Under the deck of a table tennis ball launcher, this part leads 40.0 to 40.6 mm balls from a drop hole to a lift column and carries the feed gearmotor. Heights count from the base's underside and plan positions from the vertical feed axis, +y to the rear: balls drop at (-15, -41) and run at -74° to y -90.5, where the column's way has its floor at 49.3, pushed by a feed wheel of 66 mm radius that turns at heights 72 to 80. The gearmotor, 37 mm across, hangs with its face at 68; it has a 12 mm boss and three M3 threads on a 31 mm circle at 30°, 150° and 270°, and reacts with up to 1.2 N m. Three base bosses with pilots for 2.9 mm screws end at height 92, at 75 mm radius and 80°, 190° and 350°, where the base's wall leaves 81 mm; 20,000 are needed a year.

The part is a round pan for the wheel with a chute sunk in its floor. Both are open at the top, so one ABS moulding pulls straight out, with 1° draft and 3 mm walls.

The pan's floor is at 71, 1 mm under the wheel, and its underside is the motor's seat at 68. Its wall stands about 1.1 mm off the wheel. The chute is 43 mm wide at the pan's floor, so a 40.6 mm ball runs free but straight. Its own floor is at 49.5, so balls step 0.2 mm down into the column as drawn. Moulding tolerances can turn that into an equally small step up, which a ball of 20 mm radius rolls over as the wheel pushes it.

The chute's round end passes the gearbox with about 0.7 mm to spare, which rules out a thicker wall there. Three ears, 2.5 mm thick, reach the base's bosses and end at 79.5 mm radius. The motor's boss centres in a 12.2 mm hole.

The part in CadQuery (millimetres):

```python
"""Ball track. The chute is open to the deck's drop hole and to the column, so a bad ball is picked out through the hole, or from the front with the column off."""

import math
import cadquery as cq

WAY = 43  # clear width of the ball way, for 40+ balls of up to 40.6
DRAFT, SHUT_OFF = 1, 2.2
CLEAR = 3.2
DROP_AT, CHUTE_ANGLE = (-15, -41), -74  # where a ball drops through the deck, and its way from there to the column
TRACK_FLOOR, TRACK_TOP, TRACK_END, TRACK_WALL, CHUTE_L = 49.5, 92, -90.5, 3, 70
TRACK_SCREW_R, TRACK_SCREWS = 75, (80, 190, 350)
FEED_FACE = 68
FEED_PCD = 31
FEED_SCREWS = (30, 150, 270)
PAN_FLOOR = FEED_FACE + TRACK_WALL
FEED_WHEEL_R = 66


def polar(r, angle, centre=(0, 0)):
    return (centre[0] + r * math.cos(math.radians(angle)), centre[1] + r * math.sin(math.radians(angle)))


def lean(height, angle=DRAFT):
    return height * math.tan(math.radians(angle))


def level(z):
    return cq.Workplane("XY", origin=(0, 0, z))


def track_body(grow):
    """The pan that the feed wheel turns in and the chute that is sunk in its floor, so far outside the ball way."""
    pan = (
        level(TRACK_TOP)
        .circle(FEED_WHEEL_R + 1.5 + grow)
        .extrude(PAN_FLOOR - TRACK_TOP - grow, taper=DRAFT)
    )
    width = WAY + 2 * (grow + lean(TRACK_TOP - PAN_FLOOR))
    chute = (
        level(TRACK_TOP)
        .pushPoints([polar(CHUTE_L / 2, CHUTE_ANGLE, DROP_AT)])
        .slot2D(CHUTE_L + width, width, CHUTE_ANGLE)
        .extrude(TRACK_FLOOR - TRACK_TOP - grow, taper=DRAFT)
    )
    return pan.union(chute)


screws = [polar(TRACK_SCREW_R, a) for a in TRACK_SCREWS]

body = track_body(TRACK_WALL)
for a in TRACK_SCREWS:
    lug = (
        level(TRACK_TOP)
        .pushPoints([polar(TRACK_SCREW_R - 4, a)])
        .slot2D(8 + 9, 9, a)
        .extrude(-2.5, taper=DRAFT)
    )
    body = body.union(lug)
body = body.cut(track_body(0))

# the open end of the chute, sloped to shut off against the column
front = (
    cq.Workplane("YZ")
    .polyline([
        (TRACK_END - lean(10, -SHUT_OFF) * -1, TRACK_TOP + 10),
        (TRACK_END - lean(50, -SHUT_OFF), TRACK_TOP - 50),
        (TRACK_END - 60, TRACK_TOP - 50),
        (TRACK_END - 60, TRACK_TOP + 10),
    ])
    .close()
    .extrude(100, both=True)
)

result = (
    body.cut(front)
    .copyWorkplane(level(TRACK_TOP))
    .pushPoints(screws)
    .hole(CLEAR + 0.2, 2.5)
    .copyWorkplane(level(PAN_FLOOR))
    .pushPoints([(0, 0)])
    .hole(12.2, TRACK_WALL)
    .copyWorkplane(level(PAN_FLOOR))
    .pushPoints([polar(FEED_PCD / 2, a) for a in FEED_SCREWS])
    .hole(3.3, TRACK_WALL)
)
```
